Removable sheet covers enclose the top of a pick-and-place machine, and along each side this part carries their upper edges. Measured along it from its middle, it stands on two posts, 40 mm square, with their axes 855 mm to either side, and takes the ends of two level cross beams, also 40 mm square, 380 mm to either side; the roof sheet lies on top, a side panel covers the outer face as far as 400 mm, corner covers follow from 402 mm on, and their rolled top edge begins to curve down at 885 mm. Each cross beam brings down about 150 N, from half of a hood, a quarter of the roof and half its own weight, and 120 rails are needed a year.

Posts and beams are 40 mm square, so the rail is the same size: all faces come flush, and the covers lie flat across the joints. It is S235 square tube, sawn to length, which welds well and is coated with the rest of the frame.

The length of 1,750 mm ends level with the posts' outer faces, 10 mm before the covers curve down.

The 3 mm wall gives an M5 screw 3/0.8 = nearly four turns, so the covers need no nuts inside a closed tube. Six threads lie at 370, 440 and 800 mm either side of the middle. The pattern is symmetrical, so one piece serves both sides of the machine. The holes are at mid-height, where bending stresses the wall least.

Between the posts the two beams bend it by 150 x 475 x (3 x 1710² - 4 x 475²)/(24 x 205,000 x 97,000) = 1.2 mm.

The part in FreeCAD (millimetres):

```python
"""Frame rail."""

import FreeCAD as App
import Part
from FreeCAD import Vector

BODY_X, BODY_TOP = 740, 1476
SHEET = 2
TUBE = 40
TUBE_WALL = 3
TUBE_R = 4
FRAME_POST_Y = 855
FRAME_X, FRAME_Z = BODY_X - SHEET - TUBE / 2, BODY_TOP - SHEET - TUBE / 2
FRAME_RAIL_Y = (-FRAME_POST_Y - TUBE / 2, FRAME_POST_Y + TUBE / 2)
SCREW_D, SCREW_LENGTH = 5, 10
CHEEK_SCREWS_Y = (-800, -440, 440, 800)
SIDE_PANEL_SCREWS_Y = (-370, 370)


def bar(width, radius):
    """A square bar along the rail, with its long edges rounded."""
    length = FRAME_RAIL_Y[1] - FRAME_RAIL_Y[0]
    corner = Vector(FRAME_X - width / 2, FRAME_RAIL_Y[0], FRAME_Z - width / 2)
    box = Part.makeBox(width, length, width, corner)
    return box.makeFillet(radius, [e for e in box.Edges if e.BoundBox.YLength > length / 2])


rail = bar(TUBE, TUBE_R).cut(bar(TUBE - 2 * TUBE_WALL, TUBE_R - TUBE_WALL))

# Tapped holes, through the outer wall only
holes = [
    Part.makeCylinder(SCREW_D / 2, SCREW_LENGTH, Vector(BODY_X, y, FRAME_Z), Vector(-1, 0, 0))
    for y in CHEEK_SCREWS_Y + SIDE_PANEL_SCREWS_Y
]

result = rail.cut(holes)
Part.show(result)
```
